- Pivot for one of two jaws that grip a syringe piston in a handheld pipette. Two per instrument, 16,000 a year.
- Jaw: glass-filled PBT, 2.5 mm thick, with a 2.65 mm hole. It lies on the carriage, swings about 6° and must stay free to turn, yet not lift off by more than 0.2 mm.
- Carriage: glass-filled PBT, with a 1.98 mm hole, 3.8 mm deep and open at the far end, square to the jaw's bed.
- Load: 22.5 N across the pin at the drive's current limit, acting in the middle of the jaw's thickness, 1.3 mm above the bed.
- Room: 3.5 mm is free above the jaw. A 4 mm lead screw passes beside it, its axis 4.7 mm from the pin's.
- Dry, 15 to 40 °C. The pin is never taken out.

The jaw must turn freely however hard the pin is driven in, so the pin has a shoulder. It seats on the carriage and leaves 2.65 mm under the head for a 2.5 mm jaw: 0.15 mm of play. The shoulder can't keep this play alone: it bears on a ring of only 1.8 mm², which sinks into the hot plastic if pressed hard, and 0.15 mm of sinking clamps the jaw. So the setting tool needs a fixed stop that leaves the top of the head 3.45 mm above the jaw's bed.

Stainless 304 wire of the journal's size suits cold heading: the shank is extruded, the head upset, and a knurl is then rolled on the shank. At 16,000 a year this wastes less metal than turning.

- **Journal:** 2.5 mm in a 2.65 mm hole.
- **Shank:** 2 mm and 3.6 mm long, set hot into the 1.98 mm hole so that the plastic flows into the knurl. A 0.3 mm chamfer starts it.
- **Strength:** the shank bends most where it enters the carriage. 22.5 N × 1.3 mm / 0.785 mm³ = 37 N/mm², far below the yield point of 304.
- **Head:** 4 mm across and 0.8 mm thick. It overlaps the jaw's hole by 0.7 mm all round and clears the lead screw by at least as much.

CAD program (CadQuery, mm):

```python
"""Jaw pin. Z from its head. It is set in hot on its knurled shank until the shoulder seats and the setting tool meets its stop, which leaves the jaw its play."""

import cadquery as cq

PIVOT_D = 2.5
PIN_D = 2
PIN_L = 3.6
PIN_HEAD_D = 4
PIN_HEAD = 0.8
JAW_T = 2.5
JAW_PLAY = 0.15

pin = (
    cq.Workplane("XY")
    .circle(PIN_HEAD_D / 2)
    .extrude(PIN_HEAD)
    .faces(">Z")
    .workplane()
    .circle(PIVOT_D / 2)
    .extrude(JAW_T + JAW_PLAY)
    .faces(">Z")
    .workplane()
    .circle(PIN_D / 2)
    .extrude(PIN_L)
)
pin = pin.faces(">Z").edges().chamfer(0.3)
pin = pin.faces("<Z").edges().fillet(0.2)

result = pin
```
